Please design the fixed base of a six-axis robot arm, 1,500 a year. Datum: underside and J1 axis, x forward.

- **Floor:** four M16 on a 260 mm square.
- **J1 reducer:** sits on top, 215 up. Spigot Ø93 × 4, nine M10 threads on Ø140 (first 20° from forward), face O-ring Ø160, grease hole at x = 60. A cable tube with a Ø72 flange hangs below it. It is bolted from inside.
- **Connector panel:** 200 × 198, 155 behind the axis on a 0.8 gasket, M8 at y ±80, 20 and 198 up. Its fittings reach inwards within y ±86, 42 to 181 up.
- **Stop post:** two M10 on top, x = −124, y = ±28.
- **Setting pin:** at J1's zero, a Ø6 pin comes down through the turret into the top, x = −101.3, y = −58.5.
- **Bottom cover:** Ø290 × 3 with a 0.8 gasket, twelve M4 on Ø277.

Loads are 1,225 N m of twist and 1,520 N m of tilt. The earth wires end inside. Splashes and dust, IP54. Weight here burdens no motor.

Since weight is free here, I choose cast iron: stiff, cheap and easy to core. The sand mould parts through the J1 axis, with 1.2° of draft, and the seats are milled afterwards.

The body is a drum of Ø282 with a 10 mm wall. Its deck is 23 mm thick, and the reducer bolts pass through it from spot faces inside. An 80 mm bore lets the tube's flange through. At the back, a box carries the panel round a window 176 wide and 156 high, which clears the fittings and lets the harness in.

Tilted across the diagonal, one foot bolt sees 1,520 / 0.368 = 4.1 kN, little for M16. The underside is relieved by 4 mm across the middle, so the base stands on its front and rear ends and can't rock on a high centre. The bottom cover sits in a recess 5 mm deep, 1.2 mm clear of the floor.

Grease enters at the front through a cross hole that meets the reducer's. A lug cast inside takes the earth wires.

The model, in FreeCAD:

```python
"""Base."""

import math
import FreeCAD as App
import Part
from FreeCAD import Vector

FRONT, UP = Vector(1, 0, 0), Vector(0, 0, 1)
BACK, DOWN = Vector(-1, 0, 0), Vector(0, 0, -1)
DRAFT = 1.2  # castings, each way from the parting
LEAD_IN = 0.5  # chamfer on bores and shaft ends
RUBBER_GAP = 0.8
ZERO_PIN = 6
GREASE_WAY, WAY_SEAL_SEAT = 5, (11.2, 1.5)  # where a way crosses a joint face it has an O-ring
PITCH = {3: 0.5, 4: 0.7, 5: 0.8, 6: 1, 8: 1.25, 10: 1.5, 12: 1.75, 16: 2}
CLEAR = {3: 3.4, 4: 4.5, 5: 5.5, 6: 6.6, 8: 9, 10: 11, 12: 13.5, 16: 18}


def turned(section, at, out):
    """Turns half a section (radius, z) about its axis, with z = 0 at a point and z along out."""
    points = [(0, section[0][1]), *section, (0, section[-1][1])]
    wire = Part.makePolygon([Vector(r, 0, z) for r, z in points + points[:1]])
    solid = Part.Face(wire).revolve(Vector(0, 0, 0), UP, 360)
    return solid.transformed(App.Placement(Vector(at), App.Rotation(UP, out)).toMatrix())


def holes(out, spots, d, depth, kind="drilled", seat=(), passage=0):
    """Holes whose mouths lie at spots, on a face that looks along out."""
    drill_d, drill_depth = d, depth
    if kind == "tapped":
        drill_d = round(d - PITCH[d] + 0.01, 1)
        drill_depth = passage or depth + 2 * PITCH[d]  # a tapped hole's drill goes on to this depth
    elif kind == "reamed":
        drill_d, drill_depth = d - 0.2, depth + 1.5
    # counterbore or spot face above the mouth: diameter, height
    section = [(seat[0] / 2, seat[1]), (seat[0] / 2, 0)] if seat else []
    section += [(d / 2, 0), (d / 2, -depth)]
    if drill_depth > depth:
        section += [(drill_d / 2, -depth), (drill_d / 2, -drill_depth)]
    return [turned(section, p, out) for p in spots]


def bore(out, at, steps, lead=0):
    """A stepped bore: (diameter, depth from the face) for each step. A fit gets a chamfer at its mouth."""
    section, z = [], 0
    if lead:
        section.append((steps[0][0] / 2 + lead, 0))
        z = -lead
    for d, depth in steps:
        section += [(d / 2, z), (d / 2, -depth)]
        z = -depth
    return turned(section, at, out)


def flat(out, low, high, r=11):
    """The box between two corners, with upright edges of radius r."""
    size = Vector(high) - Vector(low)
    box = Part.makeBox(size.x, size.y, size.z, Vector(low))
    upright = [e for e in box.Edges if abs((e.Vertexes[1].Point - e.Vertexes[0].Point).dot(out)) > 0.01]
    return box.makeFillet(r, upright)


def circle_of(z, pcd, angles):
    """Points on a bolt circle. Angles count from X toward Y."""
    return [Vector(pcd / 2 * math.cos(math.radians(a)), pcd / 2 * math.sin(math.radians(a)), z) for a in angles]


def evenly(count, first=0):
    return [first + 360 * k / count for k in range(count)]


CORNERS = evenly(4, 45)
FOOT, FOOT_T, FOOT_HOLES, FOOT_RELIEF = 300, 13, 260, 86
BASE_R, BASE_H, BASE_WALL, DECK_Z = 141, 215, 10, 192
BOX_X, BOX_Y, BOX_H = -155, 104, 212
PANEL_SEAT_X = BOX_X + RUBBER_GAP
BOTTOM_D = 290
BOTTOM_SEAT_Z = 5
BOTTOM_PCD = 277
WINDOW_Y, WINDOW_Z = 88, (30, 186)
RECESS_X, RECESS_Z, RECESS_DEPTH = (10, 71), (140, 170), 3
NIPPLE_X, NIPPLE_Z, GREASE_R = 137, 203, 60
STOP_X = -127
J1_SPIGOT, J1_CARRIER_PCD = (93, 4), 140
EARTH_LUG_X, EARTH_LUG_Y, EARTH_LUG_Z = (-118, -98), -66, 74  # cast inside the window
FOOT_SPOTS = circle_of(FOOT_T, FOOT_HOLES * math.sqrt(2), CORNERS)
FOOT_BOLTS = holes(UP, FOOT_SPOTS, CLEAR[16], FOOT_T, seat=(32, 6))
J1_CARRIER_BOLTS = holes(DOWN, circle_of(DECK_Z + 2, J1_CARRIER_PCD, evenly(9, 20)), CLEAR[10], BASE_H - DECK_Z - 2, seat=(18, 3))
J1_STOP_THREADS = holes(UP, [(STOP_X + 3, y, BASE_H) for y in (-28, 28)], 10, 19, "tapped")
PANEL_THREADS = holes(BACK, [(PANEL_SEAT_X, y, z) for y in (-80, 80) for z in (20, 198)], 8, 14, "tapped")
BASE_EARTH_THREADS = holes(BACK, [(EARTH_LUG_X[0] + 2, EARTH_LUG_Y - 7, z) for z in (43, EARTH_LUG_Z - 7)], 5, 12, "tapped", seat=(18, 3))
BOTTOM_THREADS = holes(DOWN, circle_of(BOTTOM_SEAT_Z, BOTTOM_PCD, evenly(12, 15)), 4, 10, "tapped")
J1_ZERO_AT = circle_of(BASE_H, 234, [210])[0]
BASE_CUTS = [
    # relief between the feet
    flat(DOWN, (-FOOT_RELIEF, -FOOT / 2 - 14, 0), (FOOT_RELIEF, FOOT / 2 + 14, 4)),
    # bottom cover seat
    bore(DOWN, (0, 0, 0), [(BOTTOM_D + 2, BOTTOM_SEAT_Z)]),
    # nipple flat
    flat(FRONT, (NIPPLE_X, -46, 188), (BASE_R + 1, 46, BASE_H + 14)),
    # J1 pilot
    bore(UP, (0, 0, BASE_H), [(J1_SPIGOT[0], 5), (80, BASE_H - DECK_Z + 1)], LEAD_IN),
    # grease way
    *holes(UP, [(GREASE_R, 0, BASE_H - WAY_SEAL_SEAT[1])], GREASE_WAY, BASE_H - NIPPLE_Z, seat=WAY_SEAL_SEAT),
    # J1 grease inlet
    *holes(FRONT, [(NIPPLE_X, 0, NIPPLE_Z)], 8, 10, "tapped", passage=NIPPLE_X - GREASE_R + 3),
    # J1 zero pin
    *holes(UP, [J1_ZERO_AT], ZERO_PIN, 8, "reamed"),
    *FOOT_BOLTS, *J1_CARRIER_BOLTS, *J1_STOP_THREADS, *PANEL_THREADS, *BASE_EARTH_THREADS, *BOTTOM_THREADS]


def corner_arc(before, p, after, r):
    """For a corner p of an outline: where its rounding starts, its middle and its end."""
    u, v = (before - p).normalize(), (after - p).normalize()
    half = math.acos(u.dot(v)) / 2
    return p + u * (r / math.tan(half)), p + (u + v).normalize() * (r / math.sin(half) - r), p + v * (r / math.tan(half))


def oblong(x0, x1, z0, z1, r, y):
    """A rectangle with rounded corners, upright at y."""
    points = [Vector(x0, y, z0), Vector(x1, y, z0), Vector(x1, y, z1), Vector(x0, y, z1)]
    arcs = [corner_arc(points[k - 1], points[k], points[(k + 1) % 4], r) for k in range(4)]
    edges = []
    for arc, following in zip(arcs, arcs[1:] + arcs[:1]):
        edges.append(Part.Arc(*arc).toShape())
        edges.append(Part.LineSegment(arc[2], following[0]).toShape())
    return Part.Wire(edges)


def drafted(x0, x1, z0, z1, r, parting, end, draft=DRAFT):
    """A side outline (x, z) drawn with draft from y = parting to an end."""
    inset = abs(end - parting) * math.tan(math.radians(draft))
    return Part.makeLoft([
        oblong(x0, x1, z0, z1, r, parting),
        oblong(x0 + inset, x1 - inset, z0 + inset, z1 - inset, r - inset, end)], True, True)


def base_skin():
    recesses = []
    for side in (-1, 1):
        for x0, x1 in (RECESS_X, [-x for x in RECESS_X[::-1]]):
            recesses.append(drafted(x0, x1, *RECESS_Z, 7, side * BASE_R, side * 110, draft=2).cut(
                Part.makeCylinder(BASE_R - RECESS_DEPTH, BASE_H)))

    plan = flat(UP, (-FOOT / 2 - 4, -FOOT / 2 - 1, -30), (FOOT / 2 + 4, FOOT / 2 + 1, 30), 16)
    foot = [drafted(-FOOT / 2 - 3, FOOT / 2 + 3, -10, FOOT_T + 5, 4, 0, y).common(plan) for y in (-FOOT / 2, FOOT / 2)]

    rim, top = Vector(BASE_R + 8, 0, FOOT_T + 1.5), Vector(BASE_R, 0, BASE_H)
    start, middle, end = corner_arc(rim, Vector(BASE_R, 0, FOOT_T + 6), top, 8)
    profile = Part.Wire([
        Part.Arc(start, middle, end).toShape(),
        *Part.makePolygon([end, top, Vector(0, 0, BASE_H), Vector(0, 0, -10), Vector(BASE_R + 8, 0, -10), rim, start]).Edges])
    body = Part.Face(profile).revolve(Vector(0, 0, 0), UP, 360)

    box = [drafted(BOX_X - 10, -60, -10, BOX_H, 4, 0, y) for y in (-BOX_Y, BOX_Y)]
    skin = body.fuse(foot + box)
    # the underside and the panel seat are machined faces
    skin = skin.common(Part.makeBox(400, 400, 300, Vector(PANEL_SEAT_X, -200, 0)))
    return skin.cut(recesses).removeSplitter()


def base_room():
    """The hollow of the base, open below and toward the panel"""
    room = Part.makeCylinder(BASE_R - BASE_WALL, DECK_Z + 40, Vector(0, 0, -40))
    room = room.makeFillet(10, [e for e in room.Edges if e.CenterOfMass.z > DECK_Z - 1])
    room = room.fuse([drafted(BOX_X - 40, -60, *WINDOW_Z, 6, 0, y) for y in (-WINDOW_Y, WINDOW_Y)])
    lug = drafted(*EARTH_LUG_X, WINDOW_Z[0] - 4, EARTH_LUG_Z, 3, -WINDOW_Y - 2, EARTH_LUG_Y)
    return room.removeSplitter().cut(lug)


base = base_skin().cut(base_room())
base = base.cut(BASE_CUTS).removeSplitter()

result = base
Part.show(result)
```
